Fingers behind a drawer's handle pull this slider 6 mm forward to turn two cranks, which withdraw the drawer's locks. Datum: the lid's front edge and centre line, with heights above the bezel on which it slides. Four posts of 4.2 mm diameter stand on the bezel: on the centre line 33.5 mm forward and 14 back, and 85 out to each side, 9 back. The cranks lie at heights 3.0 to 4.5. Each has a slot 3.4 wide that waits for a driver 111 out and 4 forward. The handle's underside is 3.1 above the bezel, and two of its bosses, 5.5 mm in diameter, stand 45 out and 34.5 forward. The handle's finger opening reaches 27 forward. The pull is up to 25 N, and the cranks push the slider back. 3,000 a year, indoors.

A flat PC-ABS moulding, 2.5 mm thick, fits under the handle with 0.5 mm to spare. A ridge 85 mm long, 3 wide and 5 high rises into the finger opening, so several fingers can pull it. Two 3 mm pegs are moulded on, 111 mm out, and reach through the cranks' slots.

The bar must not skew, or one lock would lag. The two posts on the centre line run in slots 4.4 mm wide. Their 0.2 mm of play over 47.5 mm lets the pegs shift by about 0.5 mm. These slots are too long to stop the bar.

The outer posts end the stroke instead. Their slots are 10.4 mm long, which gives 6.2 mm of travel, and wide enough not to fight the guides. Two round cut-outs clear the handle's bosses at the end of the stroke.

CAD program (CadQuery, mm):

```python
"""Release bar. The floor of the handle's opening: its ridge is drawn forward, and its pegs turn the cranks.

y runs back from the lid's front edge; z = 0 lies 28.9 below the bezel's face on which the bar slides.
"""

import cadquery as cq

SHEET = 1
STANDOFF_D = 4.2
LID_Z = 27.9
BED = LID_Z + SHEET  # inner face of the bezel, on which the bar slides
OPENING = [(104, 0), (78, -22)]
OPENING_NOSE = -27
HANDLE_SCREWS = [(s * x, y) for x, y in ((45, -34.5), (98, -26)) for s in (-1, 1)]
STROKE = 6
PIN_Y = 9
CRANK_X = 131
BAR_ARM = 20
PIN_ARM = 16
PEG_D = 3
CRANK_Y = PIN_Y - PIN_ARM
BAR_PEG = (CRANK_X - BAR_ARM, CRANK_Y + STROKE / 2)
BAR_Z, BAR_T, BAR_GRIP, BAR_BACK = BED + 0.1, 2.5, 85, 21
BAR_STOP, BAR_GUIDES = (85, 9), [(0, -33.5), (0, 14)]  # posts that end its stroke, and two in line that keep it square
SIDES = (-1, 1)


def both(points):
    return [(s * x, y) for s in SIDES for x, y in points]


top, (px, py), nose = BAR_Z + BAR_T, BAR_PEG, BAR_GUIDES[0][1] - 1.5
half = [
    (px - 8, BAR_BACK),
    (px + 4, py + 4),
    (px + 4, py - 4),
    (px - 9, py - 4),
    (OPENING[1][0] + 2, OPENING_NOSE + 2),
    (20, OPENING_NOSE - 2),
    (8, nose),
]

bar = (
    cq.Workplane("XY", origin=(0, 0, BAR_Z))
    .polyline(half + [(-x, y) for x, y in half[::-1]])
    .close()
    .extrude(BAR_T)
    .pushPoints(both([(BAR_STOP[0], BAR_STOP[1] + STROKE / 2)]))
    .slot2D(STROKE + STANDOFF_D + 0.2, STANDOFF_D + 0.6, 90)
    .cutBlind(BAR_T)
    .pushPoints([(x, y + STROKE / 2) for x, y in BAR_GUIDES])
    .slot2D(STROKE + 2 + STANDOFF_D + 0.2, STANDOFF_D + 0.2, 90)
    .cutBlind(BAR_T)
    .pushPoints([(x, y + STROKE) for x, y in HANDLE_SCREWS[:2]])
    .circle(3.4)  # clears the handle's bosses
    .cutBlind(BAR_T)
)

face = cq.Workplane("XY", origin=(0, 0, top))
grip = face.center(0, -16.5).slot2D(BAR_GRIP, 3).extrude(5, taper=1)
rib = cq.Workplane("XY", origin=(0, -4, top)).rect(2 * OPENING[1][0], 1.5).extrude(0.8)
pegs = cq.Workplane("XY", origin=(0, 0, top)).pushPoints(both([BAR_PEG])).circle(PEG_D / 2).extrude(2.5)

result = bar.union(grip).union(rib).union(pegs)
```
